This part closes the left wheel gearbox of a robot vacuum cleaner. The gearbox is also the suspension arm. Datum: motor axis, back of the case; x forward, y down, z outboard (mm).

- Case: open rim at z 14, 30 wide with round ends centred at x 0 and −58, wall 1.8. Screw bosses at (11.4, 0), (−16, ±11.4), (−69.4, 0).
- Gear pins, 2 mm, at x −10.5, −23.1, −37.5, end at z 15. Gears end at z 13.4. At stall a pin takes up to 44 N along y, at its two ends.
- Output journal, 7 mm, at x −53.1, up to z 16. Its gear is 24.8 mm over the teeth.
- The arm swings 30° about x 0, y 0 in an 8.3 mm bearing at z 17.3 to 19.7; it meets stops at (−53, −15) raised and (−16, −17.5) dropped.
- A hooked spring, 7 mm across, pulls 15 N rearward at y −25, z 10.
- Floor dust stays out.
- 300,000 a year.

Bearing, spring anchor and lid can be one PC-ABS moulding, which is stiff and tough enough to be the arm's outer side.

The plate is 2 mm thick. Case and cover may shrink differently, so only the pin at x −37.5 has a round hole, 2.05 mm. The other two lie in slots 2.35 long, whose flanks still take the teeth's force along y. Bosses 0.45 high carry the gears' ends and lengthen the pin seats to 1.5 mm, which is still short.

The 8 mm trunnion is cored 4.4 mm, leaving a 1.8 mm wall. A 12 mm shoulder keeps the plate off the bearing wall.

The spring's horn is 10 wide and 3 thick: 15 N × 10 mm over 50 mm³ is 3 MPa. The spring pulls 5.5 mm inboard of the horn's middle and twists it as well: 15 N × 5.5 mm over 24 mm³ is 3.4 MPa in shear, still little for PC-ABS. Its 4.4 mm pin points inboard to the spring's line and sees 15 N × 4 mm, about 7 MPa. A pilot in the pin's end takes a washer-head screw that keeps the hook on.

A lip 0.5 mm deep inside the case wall holds back dust at the rim, and the four screws are countersunk.

The output gear's teeth reach 0.3 mm under the lip. At its full depth only 0.1 mm would lie between them, no more than such mouldings vary, so from x −57 to −49 the lip is only 0.2 mm deep, which leaves 0.4 mm.

The output journal's hole, 7.2 mm, goes right through and leaves 0.1 mm all round, enough for fine dust. A felt ring 8.5 × 12 × 5 mm keeps it from the gears. It is put round the gear's 8.4 mm hub, in the hollow of its outer face, before the cover goes on, and is squeezed to 4.1 mm between gear and plate.

The model, in build123d:

```python
"""Left gearbox cover."""

import math
from build123d import *

DRAFT, PIN_DRAFT = 0.7, 0.55
THIN = 2.0  # thickness of the plate
PILOT = 2.3
CLEAR = 3.2
SMALL_CLEAR = 2.4
SMALL_BOSS = 4.4
STIFF_PILOT = 1.9  # for ST2.2 tapping screws in PC-ABS
SUNK_HEAD, SMALL_SUNK_HEAD = 5.5, 3.8  # ISO 7050 countersunk heads
TRACK = 226
PINION_TEETH = 12
STAGES = [(0.5, 30), (0.6, 30), (0.6, 36), (0.6, 40)]  # module and teeth of each wheel, 62.5:1 in all; spur first stage
GEAR_X = [-sum(m * (PINION_TEETH + z) / 2 for m, z in STAGES[:k + 1]) for k in range(len(STAGES))]  # from the motor's axis
CASE_Y, CASE_R, CASE_H, CASE_TAIL = TRACK / 2 + 10.5, 15, 14, -58
GEAR_Z = (2.7, 13.4)
PIN_D = 2
PIN_Z = 1
PIN_L = 14
PIN_PLAY, PIN_SLOT = 0.05, 2.35  # in the cover, across and along the line of the gears
THRUST_D = 3.4
CASE_SCREWS = [(11.4, 0), (-16, 11.4), (-16, -11.4), (-69.4, 0)]
TRUNNION_D = 8
HORN_W = 10
HORN_T = 3
HORN_R = 25
SPRING_Y = 133.5
SPRING_PIN_D = 4.4
WHEEL_SPRING_D = 7


def lean(height, draft=DRAFT):
    return abs(height) * math.tan(math.radians(draft))


def rect(x0, x1, y0, y1, radius=0):
    (x0, x1), (y0, y1) = sorted((x0, x1)), sorted((y0, y1))
    return [(x0, y0, radius), (x1, y0, radius), (x1, y1, radius), (x0, y1, radius)]


def slot(length, width):
    """A slot along x, about the origin."""
    return rect(-length / 2, length / 2, -width / 2, width / 2, width / 2 - 0.05)


def outline(corners, z=0, grow=0):
    """A closed wire through corners (x, y) or (x, y, radius), moved outward by grow."""
    spots = [Vector(c[0], c[1], z) for c in corners]
    hand = math.copysign(1, sum(a.cross(b).Z for a, b in zip(spots, spots[1:] + spots[:1])))
    runs = []
    for k, spot in enumerate(spots):
        a, b = (spot - spots[k - 1]).normalized(), (spots[(k + 1) % len(spots)] - spot).normalized()
        spot += (a + b).cross(Vector(0, 0, hand)) * (grow / (1 + a.dot(b)))
        radius = corners[k][2] if len(corners[k]) > 2 else 0
        if radius:
            radius = max(radius + grow * math.copysign(1, hand * a.cross(b).Z), 0.2)
            half = math.radians(a.get_angle(b)) / 2
            leg = radius * math.tan(half)
            runs.append([spot - a * leg, spot + (b - a).normalized() * radius * (1 / math.cos(half) - 1), spot + b * leg])
        else:
            runs.append([spot])
    edges = []
    for run, after in zip(runs, runs[1:] + runs[:1]):
        if len(run) == 3:
            edges.append(Edge.make_three_point_arc(*run))
        edges.append(Edge.make_line(run[-1], after[0]))
    return Wire(edges)


def block(corners, z0, z1, draft=DRAFT, grow=0):
    """The outline at z0, drawn to z1; it narrows on the way, or widens with a negative draft."""
    if not draft:
        return Solid.extrude(Face(outline(corners, z0, grow)), (0, 0, z1 - z0))
    return Solid.make_loft([outline(corners, z0, grow), outline(corners, z1, grow - lean(z1 - z0, draft))], ruled=True)


def cone(x, y, d, z0, z1, draft=DRAFT):
    """A round feature of diameter d at z0, drawn to z1 like a block."""
    base = Plane((x, y, z0), x_dir=(1, 0, 0), z_dir=(0, 0, z1 - z0))
    if not draft:
        return Solid.make_cylinder(d / 2, abs(z1 - z0), base)
    return Solid.make_cone(d / 2, d / 2 - lean(z1 - z0, draft), abs(z1 - z0), base)


def lead_in(x, y, d, z, way, size=0.4):
    """A 45 degree mouth for a hole of diameter d that runs from z toward way."""
    return cone(x, y, d + 2 * size, z, z + way * (size + 0.1), 45)


def pilot(x, y, z0, z1, d=PILOT):
    """A cored hole for a tapping screw that enters at z0."""
    return cone(x, y, d, z0, z1, PIN_DRAFT) + lead_in(x, y, d, z0, math.copysign(1, z1 - z0), 0.3)


def countersunk(x, y, z0, z1, head=SUNK_HEAD, d=CLEAR):
    way = math.copysign(1, z1 - z0)
    return cone(x, y, d, z0, z1, 0) + cone(x, y, head, z0, z0 + way * ((head - d) / 2 + 0.1), 45)


CUT = Mode.SUBTRACT
OUTPUT_JOURNAL = 7


def case_plan():
    return rect(CASE_TAIL - CASE_R, CASE_R, -CASE_R, CASE_R, CASE_R - 0.1)


HORN_PIN_Z = SPRING_Y - CASE_Y - WHEEL_SPRING_D / 2 - 0.2
side = 1

top, up = CASE_H + THIN, -side
with BuildPart() as cover:
    with BuildSketch(Plane.XY.offset(CASE_H)):
        with Locations((CASE_TAIL / 2, 0)):
            SlotCenterToCenter(-CASE_TAIL, 2 * CASE_R)
        with Locations((0, up * (HORN_R - 1.2) / 2)):
            SlotCenterToCenter(HORN_R - 1.2, HORN_W, rotation=90)
    extrude(amount=THIN)
    add(block(case_plan(), CASE_H, CASE_H - 0.5, 0, -1.95) - block(case_plan(), CASE_H, CASE_H - 0.5, 0, -2.9) - [cone(x, y, SMALL_BOSS + 2, 0, 20, 0) for x, y in CASE_SCREWS])  # dust lip
    add(block(rect(GEAR_X[-1] - 4, GEAR_X[-1] + 4, -CASE_R, CASE_R), CASE_H - 1, CASE_H - 0.2, 0), mode=CUT)  # the lip is shallower over the output gear's teeth
    add([cone(0, 0, TRUNNION_D + 4, top, top + 1.2, 0), cone(0, 0, TRUNNION_D, top, top + 4.2, 0)])
    add(block(rect(-HORN_W / 2, HORN_W / 2, 0, up * (HORN_R + 3.8), HORN_W / 2 - 0.1), top, CASE_H + HORN_T, 0, -0.1))
    add(cone(0, up * HORN_R, SPRING_PIN_D, CASE_H, HORN_PIN_Z))
    add(pilot(0, up * HORN_R, HORN_PIN_Z, CASE_H + 0.6, STIFF_PILOT), mode=CUT)
    add([cone(x, 0, THRUST_D, GEAR_Z[1] + 0.15, CASE_H, -20) for x in GEAR_X[:3]])
    # the last pin locates the cover; the other two lie in slots, whose flanks take the teeth's force
    seat, floor = PIN_D + PIN_PLAY, PIN_Z + PIN_L + 0.05
    add([Pos(x, 0) * block(slot(PIN_SLOT, seat), 0, floor, 0) for x in GEAR_X[:2]] + [cone(GEAR_X[2], 0, seat, 0, floor, 0)], mode=CUT)
    add([cone(GEAR_X[-1], 0, OUTPUT_JOURNAL + 0.2, 0, 20, 0), cone(0, 0, 4.4, CASE_H, top + 2.4)], mode=CUT)  # a felt ring round the output gear's hub seals the journal's hole
    add([countersunk(x, y, top, CASE_H - 1, SMALL_SUNK_HEAD, SMALL_CLEAR) for x, y in CASE_SCREWS], mode=CUT)

result = cover.part
```
